Soft foot of a 0.73 kg bench centrifuge, which must not creep under a turning side force of a few newtons. Sizes in mm from the spin axis (x to the rear) and the bench.

- It encloses a zinc-plated steel plate, 137 x 112 x 4, whose underside lies at height 3.2. The plate has five free 6 holes at (-20, 0), (-34, ±22) and (24, ±22).
- Four 3.5 screws pass through the plate at (-47, ±29) and (41, ±36). Their heads, 6.7 across and 2.9 high, must press on steel and not touch the bench.
- The housing's lower edge stands at height 4.5 and is 2 thick. Outside it reaches 89.6 to the front, 60.5 to the rear and 63 to each side.
- Plastic screw bosses stand on the plate's top.
- Wiped with soap and 70% ethanol; 4 to 40 °C.
- Yearly volume 30,000.

Grip comes from a soft sole over the whole footprint, so the part is thermoplastic elastomer, moulded straight onto the plate. That saves glue and separate feet.

The sole is 3.2 mm thick under the steel. Its outer edge curves in from 0.8 mm to 4 mm behind the housing's line, so the unit seems to float and the edge does not catch.

The bond does not rely on adhesion. The material runs through the five free holes and ends in heads 9 mm across, and a lip 1.2 mm high folds over the plate's edge.

Round wells about 9 mm wide bring the screw heads up against the steel, where they sit 0.3 mm clear of the bench. Soft material under them would let the screws work loose.

A spigot rises into the housing with a few tenths of a millimetre of gap and centres it. The gate lies on the inside, so the sole has no stub.

CAD program (CadQuery, mm):

```python
"""Base."""

import math
import cadquery as cq

WALL = 2
SKIRT = (89.8, 60.6, 63.1, 2.7)  # front, rear, side, fullness
RIM_Z = 4.5
BASE_EDGE = [(0, 4), (0.6, 2.5), (1.8, 1.4), (3.2, 0.9), (RIM_Z, 0.8)]  # height, set back from the skirt
BALLAST_Z, BALLAST_T, BASE_LIP = 3.2, 4, 1.2
BALLAST_TOP = BALLAST_Z + BALLAST_T
BALLAST_HALF = [(-82.5, 24, 28), (-34, 56, 75), (54.5, 56, 40)]  # corners and their radii
BALLAST_CORNERS = BALLAST_HALF + [(x, -y, r) for x, y, r in BALLAST_HALF[::-1]]
KEY_HOLES, KEY_D = [(-20, 0)] + [(x, y) for x in (-34, 24) for y in (-22, 22)], 6
CASE_SCREWS = [(x, side * y) for x, y in ((-47, 29), (41, 36)) for side in (-1, 1)]


def ring(z, front, rear, side, full):
    """A level outline: half an ellipse in front, fuller corners behind."""
    points = []
    for k in range(24):
        c, s = math.cos(k * math.pi / 12), math.sin(k * math.pi / 12)
        reach, n = (rear, full) if c > 0 else (front, 2)
        bulge = (abs(c) ** n + abs(s) ** n) ** (-1 / n)
        points.append(cq.Vector(reach * c * bulge, side * s * bulge, z))
    edge = cq.Edge.makeSpline(points, periodic=True, parameters=list(range(25)))
    return cq.Wire.assembleEdges([edge])


def shell(steps):
    """The solid through the outlines at each height, set back from the skirt."""
    front, rear, side, full = SKIRT
    rings = [ring(z, front - inset, rear - inset, side - inset, full) for z, inset in steps]
    return cq.Workplane(obj=cq.Solid.makeLoft(rings))


def make_ballast():
    plate = (
        cq.Workplane("XY", origin=(0, 0, BALLAST_Z))
        .polyline([(x, y) for x, y, _ in BALLAST_CORNERS])
        .close()
        .extrude(BALLAST_T)
    )
    for x, y, r in BALLAST_CORNERS:
        corner = cq.selectors.NearestToPointSelector((x, y, BALLAST_Z + BALLAST_T / 2))
        plate = plate.edges("|Z").edges(corner).fillet(r)
    return plate


def make_base():
    top = BALLAST_TOP + BASE_LIP
    ballast = make_ballast()
    # a lip is left over the ballast's edge
    opening = ballast.faces(">Z").wires().toPending().offset2D(-1.5).extrude(BASE_LIP, combine=False)
    keys = (
        cq.Workplane("XY", origin=(0, 0, BALLAST_Z))
        .pushPoints(KEY_HOLES)
        .circle(KEY_D / 2)
        .extrude(BALLAST_T)
    )
    # heads that key it to the ballast
    heads = (
        cq.Workplane("XY", origin=(0, 0, BALLAST_TOP))
        .pushPoints(KEY_HOLES)
        .circle(KEY_D / 2 + 1.5)
        .extrude(BASE_LIP)
    )
    cone = cq.Solid.makeCone(4.6, 4.3, BALLAST_Z)
    screw_holes = cq.Workplane("XY").pushPoints(CASE_SCREWS).eachpoint(lambda loc: cone.moved(loc))
    return (
        shell(BASE_EDGE)
        .union(shell([(RIM_Z, WALL + 0.4), (top, WALL + 0.8)]))  # spigot in the housing's mouth
        .cut(opening)
        .cut(ballast)
        .union(keys)
        .union(heads)
        .cut(screw_holes)
    )


result = make_base()
```
